A toy robot's eye is a glowing ring, and this part is the dark centre that must block the light inside it; with two eyes, 60,000 are needed a year. It drops from the front into a round pocket of the light guide, 15.8 mm in diameter and 2 mm deep, whose floor is the datum; a lit post of 3.4 mm rises through the full depth at (-3.5, 3.5) from the centre and must stay visible, and a fixed window lies 0.1 mm in front of the pocket's rim.

The window already keeps the part in its pocket, so it needs no fixing of its own. It is a disc of black polycarbonate, 2 mm thick to fill the pocket.

The front half is 15.6 mm across, which leaves 0.1 mm all round and only a thin line of stray light. The back half is stepped in by 0.4 mm. The gate sits in that step, so its scar can neither show nor jam the disc in the pocket.

A hole of 3.6 mm lets the lit post through with about 0.1 mm a side. Being off centre, the post also keeps the disc from turning.

The part in OpenSCAD (millimetres):

```openscad
// Pupil.

$fn = 96;

PUPIL_D = 15.8;
GLINT_D = 3.4;
GLINT_AT = [-3.5, 3.5];
EYE_T = 2;
PUPIL_STEP = 0.4;

eps = 0.01;

r = PUPIL_D / 2 - 0.1;

module pupil() {
    difference() {
        rotate_extrude()
            polygon([
                [0, 0],
                [r - PUPIL_STEP, 0],
                [r - PUPIL_STEP, EYE_T / 2],
                [r, EYE_T / 2],
                [r, EYE_T],
                [0, EYE_T]
            ]);
        translate([GLINT_AT[0], GLINT_AT[1], -eps])
            cylinder(d = GLINT_D + 0.2, h = EYE_T + 2 * eps);
    }
}

pupil();
```
